- Keeps a pool robot's battery and electronics dry to IP67. Datum: box centre in plan, x forward, heights above the keels, in mm.
- Hull: four pads at height 91.5, at (±37.5, ±25), with 3.5 mm thread-forming screws from below. Between them the floor is open, 65.8 x 116.8, with a notch on each side for the connector that faces down: from x = 8 to 25, out to y = ±76.5.
- Battery: 56 x 68 x 38, 300 g, as low as possible, held by a strap with screws at (±37.5, 0).
- Board: 83 x 112 at height 118, holes at (±37.5, ±50).
- A screwed cover closes it at height 171 on a 2.5 mm silicone cord.
- Rear face: slide switch, three M8 connectors with M10 panel threads, and four M8 fittings. Two more such connectors face down at (16.5, ±68).
- Room: 63 ahead, 98 to each side.
- 20,000 a year.

The battery wants to lie low, the board and connectors want width, and the hull's opening is narrow. So the box has two steps. A sump of 65 x 116 mm hangs through the opening down to height 66 and holds the pack. Above the pads it widens to 93 x 160 mm. The shoulders beside the sump take the two connectors that face down.

It is one ASA moulding with 2.5 mm walls and 1 degree of draft. Every screw that holds the box, board or strap ends in a blind boss, so none makes a leak path. Ribs in the sump locate the pack.

At the mouth, the wall and a low ring outside it form a channel for the cord, 3.3 mm wide at its floor and 3.4 mm at its top. The tool draws upward there. If the wall's outer face kept the slope it has below the rim, it would widen by 0.07 mm a side toward the mouth and catch the tool. So these top 4 mm lean in by 1 degree toward the mouth instead, which leaves the wall's edge 2.36 mm thick. The rim reaches 13 mm out, and all the cover's screws sit there, outside the seal. The switch, connectors and fittings get plain holes, each sealed by its own washer or gasket.

The model, in build123d:

```python
"""Dry box. x is measured from the robot's origin, so the box's centre lies at x = -154.5; z is the height above the keels."""

import functools
import math
from build123d import *

WALL, DRAFT, RIB_DRAFT = 2.5, 1, 0.6
BIG, SMALL = 3.5, 2.9  # thread-forming screws ST3.5 and ST2.9
PILOT = {BIG: 2.8, SMALL: 2.3}
CLEAR = {BIG: 4.2, SMALL: 3.5}
BOSS = {BIG: 7.4, SMALL: 6.4}
SWITCH_Y = -20
SOCKET_Y = 13
PANEL_Z = 144
LAMP_Y = 34
LAMP_Z = (150, 133)
SWITCH_SCREWS = 32
SWITCH_SLOT = (16, 7)
BOX_X = -154.5
BOX_L = 93
BOX_Y = 80
BOX_SHOULDER = 91.5
BOX_FLANGE = 171
SUMP_L, SUMP_Y, SUMP_Z, STRIP_X = 65, 58, 66, 37.5
BOX_SCREW_OUT = 9
BOX_RIM = 13
BOX_RIM_T = 3.2
PACK = (56, 68, 38)
PAD_T = 5
BOARD_Z = 118
BOARD_HOLE_Y = 50
BOX_FOOT_Y = 25
GLAND_D = 8
JACK_D = 10
FLOOR_JACK, JACK_Y, JACK_Z = (-138, 68), 64, (136, 154)  # thrusters below; vent, intake and the two sonars astern


def tan(degrees):
    return math.tan(math.radians(degrees))


def pairs(places):
    return [(p[0], side * p[1], *p[2:]) for p in places for side in (1, -1)]


def oblong(u0, u1, v0, v1, r=0):
    return [(u0, v0, r), (u1, v0, r), (u1, v1, r), (u0, v1, r)]


def bends(corners):
    """Each corner with its ways in and out, its turn, and its radius, cut down to what its sides have room for."""
    spots = [Vector(c[0], c[1]) for c in corners]
    sides = [b - a for a, b in zip(spots, spots[1:] + spots[:1])]
    turns = [math.atan2(sides[k - 1].cross(s).Z, sides[k - 1].dot(s)) for k, s in enumerate(sides)]
    radii = [c[2] if len(c) > 2 else 0 for c in corners]
    reach = [r * math.tan(abs(t) / 2) for r, t in zip(radii, turns)]
    room = [min(1, 0.96 * s.length / (reach[k] + reach[(k + 1) % len(sides)] + 1e-9)) for k, s in enumerate(sides)]
    return [(p, sides[k - 1].normalized(), sides[k].normalized(), turns[k], radii[k] * min(room[k - 1], room[k])) for k, p in enumerate(spots)]


def inset(corners, by):
    """The outline moved inward (outward if negative)."""
    rows = bends(corners)
    by *= math.copysign(1, sum(row[3] for row in rows))
    moved = [p + Vector(-(a + b).Y, (a + b).X) * (by / (1 + a.dot(b))) for p, a, b, _, _ in rows]
    return [(q.X, q.Y, r and max(r - by * math.copysign(1, turn), 0.3)) for q, (_, _, _, turn, r) in zip(moved, rows)]


def outline(corners, level, axis="z"):
    """The closed wire at that level along the axis (or at the height that level gives for each x)."""
    def spot(p):
        w = level(p.X) if callable(level) else level
        return {"z": (p.X, p.Y, w), "y": (p.X, w, p.Y), "x": (w, p.X, p.Y)}[axis]
    rows = [(p - a * (t := r * math.tan(abs(turn) / 2)), p + (b - a).normalized() * (r / math.cos(turn / 2) - r) if t else None, p + b * t) for p, a, b, turn, r in bends(corners)]
    edges = []
    for (start, middle, end), after in zip(rows, rows[1:] + rows[:1]):
        if middle is not None:
            edges.append(Edge.make_three_point_arc(spot(start), spot(middle), spot(end)))
        edges.append(Edge.make_spline([spot(end + (after[0] - end) * k / 2) for k in range(3)]) if callable(level) else Edge.make_line(spot(end), spot(after[0])))
    return Wire(edges)


def prism(corners, start, end, draft=0, axis="z"):
    """The outline at start, drawn along the axis to end; its sides lean in by the draft."""
    if draft:
        return Solid.make_loft([outline(corners, start, axis), outline(inset(corners, abs(end - start) * tan(draft)), end, axis)], ruled=True)
    return Solid.extrude(Face(outline(corners, start, axis)), Vector(*(float(axis == a) for a in "xyz")) * (end - start))


def rod(start, end, d, draft=0):
    """A round post, d across at start, that narrows by the draft."""
    way = Vector(end) - Vector(start)
    base = Plane(start, z_dir=way)
    return Solid.make_cone(d / 2, d / 2 - way.length * tan(draft), way.length, base) if draft else Solid.make_cylinder(d / 2, way.length, base)


def post(x, y, start, end, d, draft=0):
    return rod((x, y, start), (x, y, end), d, draft)


def boss(x, y, tip, root, screw):
    return post(x, y, tip, root, BOSS[screw], -RIB_DRAFT)


def pilot(mouth, floor, screw):
    """The cored hole for a thread-forming screw."""
    return rod(mouth, floor, PILOT[screw], RIB_DRAFT - 0.1)


def starboard(shape):
    return shape.mirror(Plane.XZ)


def twice(*shapes):
    return [copy for shape in shapes for copy in (shape, starboard(shape))]


BOX_FEET = [(BOX_X + s * STRIP_X, y) for s in (1, -1) for y in (BOX_FOOT_Y, -BOX_FOOT_Y)]
BOX_PLAN = oblong(BOX_X - BOX_L / 2, BOX_X + BOX_L / 2, -BOX_Y, BOX_Y, 6)
SUMP_PLAN = oblong(BOX_X - SUMP_L / 2, BOX_X + SUMP_L / 2, -SUMP_Y, SUMP_Y, 6)
BOX_MOUTH, BOX_FLOOR, PACK_Z = BOX_FLANGE + 4, BOX_SHOULDER + WALL, SUMP_Z + WALL
STRAP_Z = PACK_Z + PACK[2] + 0.68 * PAD_T
FRONT_SCREWS, REAR_SCREWS = ([(BOX_X + s * (BOX_L / 2 + BOX_SCREW_OUT), y) for y in (-68, -25, 25, 68)] for s in (1, -1))
TOP_SCREWS = [*REAR_SCREWS, *pairs([(BOX_X, BOX_Y + BOX_SCREW_OUT)])]
BOARD_HOLES = [(BOX_X + s * STRIP_X, y) for s in (1, -1) for y in (BOARD_HOLE_Y, -BOARD_HOLE_Y)]
STRAP_HOLES = [(BOX_X + s * STRIP_X, 0) for s in (1, -1)]


def on_box(y, z):
    """A place on the box's rear wall: its z axis points out of it, its x axis to port."""
    return Plane((BOX_X - BOX_L / 2 + (BOX_MOUTH - z) * tan(DRAFT), y, z), x_dir=(0, 1, 0), z_dir=(-1, 0, -tan(DRAFT))).location


SWITCH, SOCKET, VENT = on_box(SWITCH_Y, PANEL_Z), on_box(SOCKET_Y, PANEL_Z), on_box(-JACK_Y, JACK_Z[0])
LAMP, CHARGE_LAMP = (on_box(LAMP_Y, z) for z in LAMP_Z)
WALL_JACKS = [on_box(JACK_Y, JACK_Z[1]), on_box(-JACK_Y, JACK_Z[1]), on_box(JACK_Y, JACK_Z[0])]
FLOOR_JACKS = [Plane((x, y, BOX_SHOULDER), x_dir=(1, 0, 0), z_dir=(0, 0, -1)).location for x, y in pairs([FLOOR_JACK])]
WALL_HOLES = [*((place, JACK_D + 0.2) for place in WALL_JACKS), *((place, GLAND_D + 0.3) for place in (SOCKET, LAMP, CHARGE_LAMP, VENT)),
              *((SWITCH * Pos(s * SWITCH_SCREWS / 2, 0, 0), 3.2) for s in (1, -1))]


def centred(length, width, r):
    return oblong(-length / 2, length / 2, -width / 2, width / 2, r)


def box_body(depth):
    return (prism(inset(BOX_PLAN, depth), BOX_MOUTH, BOX_SHOULDER + depth, DRAFT) + prism(inset(SUMP_PLAN, depth), BOX_SHOULDER + depth, SUMP_Z + depth, DRAFT))


def box_ring(inner, outer, start, end, draft=0):
    """A wall round the box between two distances from its mouth's outer edge."""
    return prism(inset(BOX_PLAN, -outer), start, end, draft) - prism(inset(BOX_PLAN, -inner), start, end, -draft)


@functools.cache
def make_dry_box():
    posts = [*((x, y, BOARD_Z) for x, y in BOARD_HOLES), *((x, y, STRAP_Z) for x, y in STRAP_HOLES)]
    with BuildPart() as box:
        add(box_body(0))
        add(prism(inset(BOX_PLAN, -1), BOX_FLANGE, BOX_MOUTH + 1), mode=Mode.SUBTRACT)
        add(prism(inset(BOX_PLAN, -BOX_RIM), BOX_FLANGE - BOX_RIM_T, BOX_FLANGE))
        add([boss(x, y, BOX_FLANGE - 8.5, BOX_FLANGE - 1, SMALL) for x, y in TOP_SCREWS])
        add(box_ring(3.2, 5, BOX_FLANGE, BOX_MOUTH, DRAFT))
        # above the rim the wall leans in toward the mouth, since the tool draws upward out of the cord's channel
        add(prism(inset(BOX_PLAN, (BOX_MOUTH - BOX_FLANGE) * tan(DRAFT)), BOX_FLANGE, BOX_MOUTH, DRAFT))
        add(box_body(WALL), mode=Mode.SUBTRACT)
        add([boss(x, y, z, BOX_FLOOR, SMALL) for x, y, z in posts])
        add([boss(x, y, BOX_FLOOR + 11, BOX_FLOOR, BIG) for x, y in BOX_FEET])
        add(twice(prism(oblong(BOX_X - 18, BOX_X + 18, PACK[1] / 2 + 0.3, PACK[1] / 2 + 2), PACK_Z, PACK_Z + 7, DRAFT)))
        add([prism(oblong(BOX_X + s * (PACK[0] / 2 + 0.1), BOX_X + s * (SUMP_L / 2 - 1.5), y - 0.9, y + 0.9), PACK_Z, BOX_FLOOR - 2, RIB_DRAFT) for s in (1, -1) for y in (-15, 15)])
        add([pilot((x, y, z), (x, y, BOX_FLOOR), SMALL) for x, y, z in posts], mode=Mode.SUBTRACT)
        add([pilot((x, y, BOX_SHOULDER), (x, y, BOX_FLOOR + 8.7), BIG) for x, y in BOX_FEET], mode=Mode.SUBTRACT)
        add([post(x, y, BOX_FLANGE - 4, BOX_FLANGE, CLEAR[SMALL]) for x, y in FRONT_SCREWS], mode=Mode.SUBTRACT)
        add([pilot((x, y, BOX_FLANGE), (x, y, BOX_FLANGE - 8.5), SMALL) for x, y in TOP_SCREWS], mode=Mode.SUBTRACT)
        add([post(0, 0, 1, -WALL - 1, d).moved(place) for place, d in (*WALL_HOLES, *((place, JACK_D + 0.2) for place in FLOOR_JACKS))], mode=Mode.SUBTRACT)
        add(prism(centred(*SWITCH_SLOT, 1), 1, -WALL - 1).moved(SWITCH), mode=Mode.SUBTRACT)
    return box.part


result = make_dry_box()
```
